Needed: one piece a year that fixes the lower end of a leaning strut to the base rail of a sea-going craft, on the port side.

Origin on the base rail's centre line, directly below the centre of the strut's lower end; x forward, z up.
- Both members are 20 × 20 mm slotted aluminium with slots for M5 nuts.
- The strut's lower end is centred at z = 30.7, and it leans forward 32° from upright.
- The strut stands outboard of the rail: its outer face is 23 mm further out than the rail's.
- A 100 N load on the gear that the strut carries puts 155 N on this joint, square to the strut and in the fore-and-aft plane.
- The joint is under water.

The 23 mm offset makes this more than a flat plate. A 7 mm plate lies on the strut's outer face, and a pad 16 wide and 50 long reaches in from it to the rail, 30 mm in all. The pad's top is 8 mm above the rail's centre line, so it passes under the strut's end with room to spare.

Each member gets two M5 screws. Those in the pad are 34 mm apart and 35 mm long. Of the 155 N, 155 × cos 32° = 131 N acts along the rail's slot, where only friction holds. Two screws with about 1,200 N each hold 480 N at a friction of 0.2.

Milling it from a block would waste most of the metal for one piece. I print it solid in PETG, outer face down, so that the pad rises from the plate without support.

CAD program (build123d, mm):

```python
"""Strut foot port.

The origin is on the outer face, at the pad's aft screw, 3.9 mm aft of the brief's origin; x points forward, y up and z inboard, to the rail.
"""

from build123d import *

RAIL = 20
HALF = RAIL / 2
M5_HOLE = 5.5
STRAP_WIDE = 20
WINDOW_CORNER = 1.5
SIDE_Y = 205
OUTER_Y = SIDE_Y + HALF
BASE_Z = 14
SLOPE, DRIVE_X, DRIVE_Z = 32, 226, 498
CONVEYOR = Plane(Pos(DRIVE_X, 0, DRIVE_Z) * Rot(0, SLOPE, 0))
PLATE = 3
PLATE_Y = OUTER_Y + PLATE
STRUT_Y = PLATE_Y + HALF
STRUT_U = 196
STRUT_W = -412


def slope(u, w, y=0):
    """A point given by u, forward and down a 32° slope, and w, square to it and so along the strut."""
    return CONVEYOR.from_local_coords((u, y, w))


def on_slope(u, w):
    return slope(u, w).X, slope(u, w).Z


STRUT_FOOT = [(170, BASE_Z), (204, BASE_Z)], [on_slope(STRUT_U, STRUT_W + 40), on_slope(STRUT_U, STRUT_W + 14)]
FOOT_PLATE = 7
STRUT_STEP = STRUT_Y + HALF - OUTER_Y


def straps(*chains, wide=STRAP_WIDE):
    """A sketch of round-ended straps from point to point."""
    with BuildSketch() as outline:
        for chain in chains:
            for a, b in zip(chain, chain[1:]):
                SlotCenterPoint((Vector(a) + Vector(b)) / 2, b, wide)
        for window in outline.face().inner_wires():
            fillet(window.vertices(), WINDOW_CORNER)
    return outline.sketch


screws = STRUT_FOOT
thick = FOOT_PLATE
step = STRUT_STEP

origin = Vector(screws[0][0])
first, second = ([Vector(p) - origin for p in member] for member in screws)
with BuildPart() as part:
    extrude(straps(first + second + first[:1]), amount=thick)
    if step:
        extrude(straps(first, wide=STRAP_WIDE - 4), amount=thick + step)
    with Locations(*first, *second):
        Hole(M5_HOLE / 2)

result = part.part
```
